- Upright plate that joins a pump's air cylinder to its liquid end and stands both on the pump's bed.
- Datum: the pump's axis, and the cylinder's end face.
- Cylinder: 40 square with 3 mm corner radii; M5 threads 12 deep on a 26 square; a 10 mm rod on the axis.
- Liquid end: screws in from the other side by an M20 × 1 male thread 10 long, and seats on a shoulder 24 across.
- Bed: 40 wide, top face 22 below the axis. In a line 6 from the cylinder's face, a 3 mm dowel stands 5 high in the middle, and two M4 screws at ±5 reach 7.5 up.
- Load: 289 N along the axis, pulling the liquid end away from the cylinder, at every dose in the worst case.
- Load after every suction stroke and at rest: up to 289 N along the axis, pushing the cylinder toward the liquid end, while a stop on the bed holds the rod. It goes into the bed through this plate's foot and that of the plate at the cylinder's other end.
- Wiped daily, splashed with salt buffer.
- 300 a year.

At a dose, the 289 N passes from one thread to four screws a few millimetres away. At rest it goes down into the bed. If this foot took it all, 289 × 22 = 6.4 N·m would tip the plate over its edge, 6 from the two M4 screws, and pull each with 530 N; an M4 screw bears several times that. So strength isn't the issue; fitting all the holes into a 40 mm plate is. I mill it from 6061, 12 thick, and anodise it against wiping and splashes.

The outline is 40 wide, from 22 below the axis to 20 above, with 3 mm upper corners like the cylinder's. The centre is tapped M20 × 1 right through. The cylinder's M5 screws sit in counterbores 5.5 deep, so their heads lie below the face. The counterbores stay 1.6 outside the 24 mm shoulder, which therefore seats on unbroken metal.

In the foot, the two M4 threads are 9 deep. They pass the lower counterbores with 1.29 of wall, and their core holes stop short of the centre bore. The dowel hole between them has 0.03 of play and is 6 deep, so the dowel can't bottom.

CAD program (CadQuery, mm):

```python
"""Head plate."""

import cadquery as cq

PITCH = {3: 0.5, 4: 0.7, 5: 0.8, 6: 1}  # ISO 261 coarse threads
CLEAR = {3: 3.4, 4: 4.5, 5: 5.5, 6: 6.6}  # ISO 273 medium clearance holes
SINK = {4: 8, 5: 9.5, 6: 11}  # counterbores for ISO 4762 heads
EDGE = 0.5  # edge breaks and lead-ins
SLIP = 0.03
DOWEL_D, DOWEL_L = 3, 10
BED_W = 40
PLATE_T, PLATE_BELOW, PLATE_ABOVE, PLATE_SINK = 12, 22, 20, 5.5
CYLINDER_R = 3
CYLINDER_SCREWS = 26
FOOT_THREAD = {4: 9, 5: 10}
ADAPTOR_THREAD = 20


def core_depth(d, depth):
    """A blind thread's core hole goes three pitches deeper than the thread."""
    return depth + 3 * PITCH[d]


d, x = 4, 5  # the foot's threads
bore = ADAPTOR_THREAD

# An upright plate of a pump, about the pump's axis. It follows the cylinder's upper corners.
plate = (
    cq.Workplane("XY")
    .box(BED_W, PLATE_BELOW + PLATE_ABOVE, PLATE_T, centered=(True, False, False))
    .translate((0, -PLATE_BELOW, 0))
    .edges("|Z and <Y")
    .chamfer(EDGE)
    .edges("|Z and >Y")
    .fillet(CYLINDER_R)
)

plate = (
    plate.faces(">Z")
    .workplane(origin=(0, 0, PLATE_T))
    .cskHole(bore, bore + 2 * EDGE, 90)
    .rarray(CYLINDER_SCREWS, CYLINDER_SCREWS, 2, 2)
    .cboreHole(CLEAR[5], SINK[5], PLATE_SINK)
)

# The dowel hole and two threads in the plate's foot.
plate = (
    plate.faces("<Y")
    .workplane(origin=(0, -PLATE_BELOW, PLATE_T / 2))
    .pushPoints([(-x, 0), (x, 0)])
    .hole(d, FOOT_THREAD[d])
    .pushPoints([(-x, 0), (x, 0)])
    .hole(d - PITCH[d], core_depth(d, FOOT_THREAD[d]))
    .pushPoints([(0, 0)])
    .cskHole(DOWEL_D + SLIP, DOWEL_D + SLIP + 2 * 0.3, 90, DOWEL_L / 2 + 1)
)

result = plate
```
